On the end of a pepper mill's crank shaft, something must clamp the crank arm and finish off the shaft neatly, tightened by fingers. The arm's outer face is the datum: an M4 stud stands 7 mm out of it, threaded from 1.4 mm on, through a 4.5 mm square hole in an eye 12.5 mm across, and the nearest moving neighbour is the knob, 48 mm from the stud's axis. Prying by the arm pulls on the thread with up to about 340 N; finish is dark bronze to match the arm, and the year's need is 10,000.

Fingers need a grip and the eye wants a closed end, so I make a small knurled ball with a foot, 11 mm across and 12 mm long. The foot covers the arm's square hole, which is 6.4 mm across its corners, and stays inside the eye. Thirty-two knurls run round the foot and round the ball's widest band.

The part is die cast in zinc, with two slides to form the neck between foot and ball. Only the threaded hole is cut afterwards. It is tapped M4 to 8.3 mm, so the 7 mm stud can't bottom before the arm is clamped. The drill goes to 9.4 mm to give the tap room, and 1.6 mm of metal remains above its point.

About 5 mm of full thread engages. Even 340 N spread over π × 4 × 5 = 63 mm² is only 5.4 MPa, so zinc threads are enough. A nut that is only finger-tight can work loose as the arm is pried to and fro, so thread-locking compound goes on the stud before the nut.

The part in FreeCAD (millimetres):

```python
"""Crank nut."""

from math import cos, radians, sin, sqrt

import FreeCAD as App
import Part
from FreeCAD import Vector

M4 = (4, 0.7, 3)
THREAD, PITCH = M4[:2]
NUT_D, NUT_L, NUT_FLANGE, NUT_BAND, NUT_KNURLS = 11, 12, 2, (5, 8), 32
NUT_TAPPED, NUT_DRILLED = 8.3, 9.4


def polar(radius, angle):
    return Vector(radius * cos(radians(angle)), radius * sin(radians(angle)), 0)


def blind_hole(d, depth):
    """A drilled hole that rises from z = 0, with the drill's point."""
    point = Part.makeCone(d / 2, 0, 0.3 * d, Vector(0, 0, depth))
    return Part.makeCylinder(d / 2, depth).fuse(point)


def tapped_hole(tapped, drilled, d=THREAD, pitch=PITCH):
    return Part.makeCylinder(d / 2, tapped).fuse(blind_hole(d - pitch, drilled))


def star(count, radii, places=(0, 0.5)):
    """Corners of a toothed outline: the radii of one tooth, at their places within its pitch."""
    return [polar(r, (k + place) * 360 / count) for k in range(count) for r, place in zip(radii, places)]


def bulged_arc(start, end, radius):
    """The shorter arc in the XZ plane that bulges away from the nut's axis, drawn upwards."""
    chord = end - start
    sag = radius - sqrt(radius**2 - (chord.Length / 2) ** 2)
    outward = Vector(chord.z, 0, -chord.x).normalize()
    return Part.Arc(start, (start + end) * 0.5 + outward * sag, end).toShape()


def nut_casting():
    r = NUT_D / 2
    dome_h = NUT_L - NUT_BAND[1]
    dome_r = ((r - 0.4) ** 2 + dome_h**2) / (2 * dome_h)
    neck = Vector(3.8, 0, 3)
    band_bottom = Vector(r - 0.4, 0, NUT_BAND[0])
    band_top = Vector(r - 0.4, 0, NUT_BAND[1])
    top = Vector(0, 0, NUT_L)
    foot = Part.makePolygon([top, Vector(0, 0, 0), Vector(r - 0.5, 0, 0), Vector(r - 0.5, 0, NUT_FLANGE), neck])
    profile = Part.Wire(
        foot.Edges
        + [
            bulged_arc(neck, band_bottom, r),
            Part.makeLine(band_bottom, band_top),
            bulged_arc(band_top, top, dome_r),
        ]
    )
    nut = Part.Face(profile).revolve(Vector(0, 0, 0), Vector(0, 0, 1), 360)

    corners = star(NUT_KNURLS, (r, r - 0.3))
    outline = Part.Face(Part.makePolygon(corners + corners[:1]))
    for z0, z1 in ((0, NUT_FLANGE), NUT_BAND):
        knurls = outline.translated(Vector(0, 0, z0)).extrude(Vector(0, 0, z1 - z0))
        nut = nut.fuse(knurls)
    return nut.removeSplitter()


result = nut_casting().cut(tapped_hole(NUT_TAPPED, NUT_DRILLED))
Part.show(result)
```
